One end of a pool robot's roller brush needs a piece that both carries it and turns it. Normal torque is 0.3 N m at 99 rpm; a jammed brush sees 1.8 N m. It works in gritty, chlorinated water.

Zero is the outer face of a plain HDPE bush, outward positive. The bush reaches back to -15.5, and its bore grows from 16.26 mm there to 16.57 at the front. Behind it the brush has a square socket, 10.12 mm at its mouth at -16.1 and 9.87 at its floor at -27.9, with a 3.2 mm pilot hole 15.8 mm deep beyond. The driving ring has 48 internal teeth, module 1.5, 20°, no shift, starts at -0.7, and has its axis 22.5 mm from yours. A post is hollowed to 31.8 mm diameter round you. It must come off outward with a screwdriver. 30,000 a year.

Journal, coupling and gear lie on one axis and can be drawn one way, so I mould them as a single acetal piece. The ring's distance gives 48 - 2 × 22.5/1.5 = 18 teeth, 30 mm over the tips, which clears the post by 0.9 mm.

A jam loads a tooth with 1.8/0.0135 = 133 N. On an 8 mm face that is about 36 MPa by Lewis, which acetal bears; the roots are rounded by 0.6 mm. The gear starts 0.3 mm from the bush.

The journal grows from 16 to 16.35 mm and follows the bore's taper. Behind it a 10 mm square, tapered like its socket, carries the torque. It ends 0.7 mm short of the floor, so the mould gate's stub on its end cannot hold it off. A 4.2 mm screw passes down the stepped bore into the brush. The gear's outer face is cored, to keep the rim near 3 mm.

CAD program (FreeCAD, mm):

```python
"""Brush gear. z points outward; its zero lies 29.7 mm behind the bush's outer face."""

import math
import FreeCAD as App
import Part
from FreeCAD import Vector

DRAFT = 0.6  # degrees, on journal, square and bores
MODULE, BACKLASH, GEAR_Y, GEAR_W = 1.5, 0.15, 136, 8
TOOTH_ROOT_R = 0.4 * MODULE  # at the roots of the teeth
BRUSH_TEETH = 18
BRUSH_HALF = 106
JOURNAL_D = 16
SQUARE = 10
CHEEK_Y = 120.2


def tan(degrees):
    return math.tan(math.radians(degrees))


def polar(r, degrees, u=0, v=0):
    return u + r * math.cos(math.radians(degrees)), v + r * math.sin(math.radians(degrees))


def outline(half, r, h):
    """A closed square with rounded corners at height h."""
    turns = []
    for k in range(4):
        u, v = polar((half - r) * math.sqrt(2), 45 + 90 * k)
        turns.append([Vector(*polar(r, 90 * k + a, u, v), h) for a in (0, 45, 90)])
    edges = []
    for turn, after in zip(turns, turns[1:] + turns[:1]):
        edges.append(Part.Arc(*turn).toShape())
        edges.append(Part.LineSegment(turn[2], after[0]).toShape())
    return Part.Wire(edges)


def prism(half, r, start, end):
    """The square, true to size at start; it narrows by the draft toward end."""
    inset = abs(end - start) * tan(DRAFT)
    return Part.makeLoft([outline(half, r, start), outline(half - inset, r - inset, end)], True, True)


def peg(d, start, end):
    """A round boss or hole, d across at start; it widens by the draft toward end."""
    length = end - start
    return Part.makeCone(d / 2, d / 2 + length * tan(DRAFT), length, Vector(0, 0, start))


def gear_outline(teeth, root, tip, z, thicker=0.0):
    """Involute teeth of 20 degrees, the first on +x."""
    pitch = MODULE * teeth / 2
    base = pitch * math.cos(math.radians(20))

    def involute(a):
        return math.tan(a) - a

    at_pitch = (MODULE * math.pi / 2 + thicker) / (2 * pitch) + involute(math.radians(20))

    def spot(r, side, n):
        half = math.degrees(at_pitch - involute(math.acos(min(base / r, 1))))
        return Vector(*polar(r, 360 * n / teeth + side * half), z)

    radii, edges = (base, (base + tip) / 2, tip), []
    for k in range(teeth):
        edges += [
            Part.LineSegment(spot(root, -1, k), spot(base, -1, k)).toShape(),
            Part.Arc(*(spot(r, -1, k) for r in radii)).toShape(),
            Part.LineSegment(spot(tip, -1, k), spot(tip, 1, k)).toShape(),
            Part.Arc(*(spot(r, 1, k) for r in radii[::-1])).toShape(),
            Part.LineSegment(spot(base, 1, k), spot(root, 1, k)).toShape(),
            Part.LineSegment(spot(root, 1, k), spot(root, -1, (k + 1) % teeth)).toShape(),
        ]
    return Part.Wire(edges)


def journal():
    """A stub that runs in its bush and ends in a square."""
    shoulder, end = CHEEK_Y - 0.6 - BRUSH_HALF, GEAR_Y - BRUSH_HALF
    return [peg(JOURNAL_D, shoulder, end + 0.5), prism(SQUARE / 2, 1, shoulder + 0.5, 2.5)]


def journal_bore():
    return [peg(9.6, 16, 45), peg(4.5, 2, 17)]


start, pitch = GEAR_Y - BRUSH_HALF, MODULE * BRUSH_TEETH / 2
root = pitch - 1.25 * MODULE

gear = Part.Face(gear_outline(BRUSH_TEETH, root, pitch + MODULE, start, -BACKLASH)).extrude(Vector(0, 0, GEAR_W))
root_edges = [
    e for e in gear.Edges
    if abs(e.CenterOfMass.z - start - GEAR_W / 2) < 0.01
    and math.hypot(e.CenterOfMass.x, e.CenterOfMass.y) < root + 0.1
]
gear = gear.makeFillet(TOOTH_ROOT_R, root_edges)

gear = gear.multiFuse(journal()).removeSplitter()
for hole in [*journal_bore(), peg(17.5, start + 3, start + GEAR_W + 1)]:
    gear = gear.cut(hole)

result = gear.removeSplitter()
Part.show(result)
```
